On top of a doner machine, a 6 mm link plate holds the upper end of the spit. Four welded M8 studs pass through 9 mm holes in the plate, and dome nuts 13 mm across flats clamp it. The studs stand in two rows 42 mm apart, with 56 mm between the two studs of a row. The plate's edges are 16 mm outside the outer row and 20 mm beyond the end studs.

Design what goes between nuts and plate. It spreads the nuts' pressure round the large holes. The link comes off now and then for cleaning, right above the meat, so I don't want small loose parts there. The spit pulls sideways with about 50 N, 330 mm from the studs.

We build 150 machines a year. Warm fat vapour and wet cloths.

Four loose washers would do the clamping, but they are just what could fall into the meat. One strap for each row does the work of two washers and is hard to lose.

It is laser-cut from 3 mm 304 stainless, with two 9 mm holes 56 mm apart. The clearance on M8 takes up the scatter of welded studs. The strap is 22 mm wide, so 6.5 mm of metal is left beside each hole and the 13 mm nut sits fully on it. Half of that width, 11 mm, also stays inside the plate's edge, 16 mm from the stud.

The ends are full rounds, 78 mm over all, so no corner catches a cloth. The 50 N side pull is held by the clamped joint and hardly loads the strap.

CAD program (CadQuery, mm):

```python
"""Link strap."""

import cadquery as cq

CLEAR = {3: 3.4, 4: 4.5, 5: 5.5, 6: 6.6, 8: 9, 10: 10.5}  # clearance holes, ISO 273
STRAP = 3

ends = (62, 118)
result = (
    cq.Workplane("XY", origin=(0, sum(ends) / 2, 0))
    .slot2D(ends[1] - ends[0] + 22, 22, 90)
    .pushPoints([(0, y - sum(ends) / 2) for y in ends])
    .circle(CLEAR[8] / 2)
    .extrude(STRAP)
)
```
